Liquid leaves the HDPE tank of a spraying drone through an 18 mm hole in the middle of its 3 mm thick floor, where a flat of 44 × 130 mm is free on the outside. A bought hose elbow with a G1/8 male stud, 6 mm long and sealed by an O-ring on the face around it, must be held there without leaking while the hose is pushed on and pulled off by hand. The tank is not pressurised, the liquid is crop spray, and the 200 pieces a year join the tank from outside, since nobody can reach inside it.

The 3 mm floor is too thin for a 6 mm stud, so the thread needs its own body. I make that in HDPE, the tank's own material, because then it can be spin-welded from outside; the piece is round for the same reason.

A 17.8 mm spigot, 3 mm long, centres it in the 18 mm hole and ends level with the floor's inside, so it leaves no rim to hold liquid back. The 26 mm flange overlaps the floor by 4 mm all round: π/4 × (26² − 18²) = 276 mm² of weld to resist the hose being pulled about.

The flange is 8 mm high, so with the spigot the G1/8 thread has 11 mm to run through, well over the stud's 6 mm. Its outer face is flat for the O-ring, with a 1 mm chamfer at the rim. It is turned from rod and tapped.

CAD program (FreeCAD, mm):

```python
"""Outlet boss, drawn upside down: z = 0 is the outside of the tank's floor, and +z points down, away from the tank."""

import FreeCAD as App
import Part
from FreeCAD import Vector

G18 = 9.73
TANK_WALL = 3
OUTLET_HOLE, OUTLET_D, OUTLET_H = 18, 26, 8
WELD_PLAY = 0.2


def spun(*points):
    """Revolves a half section of (radius, z) about Z."""
    corners = [Vector(r, 0, z) for r, z in points]
    half = Part.Face(Part.makePolygon(corners + corners[:1]))
    return half.revolve(Vector(0, 0, 0), Vector(0, 0, 1), 360)


spigot = (OUTLET_HOLE - WELD_PLAY) / 2
boss = spun((G18 / 2, -TANK_WALL), (spigot, -TANK_WALL), (spigot, 0), (OUTLET_D / 2, 0), (OUTLET_D / 2, OUTLET_H - 1), (OUTLET_D / 2 - 1, OUTLET_H), (G18 / 2, OUTLET_H))

result = boss
Part.show(result)
```
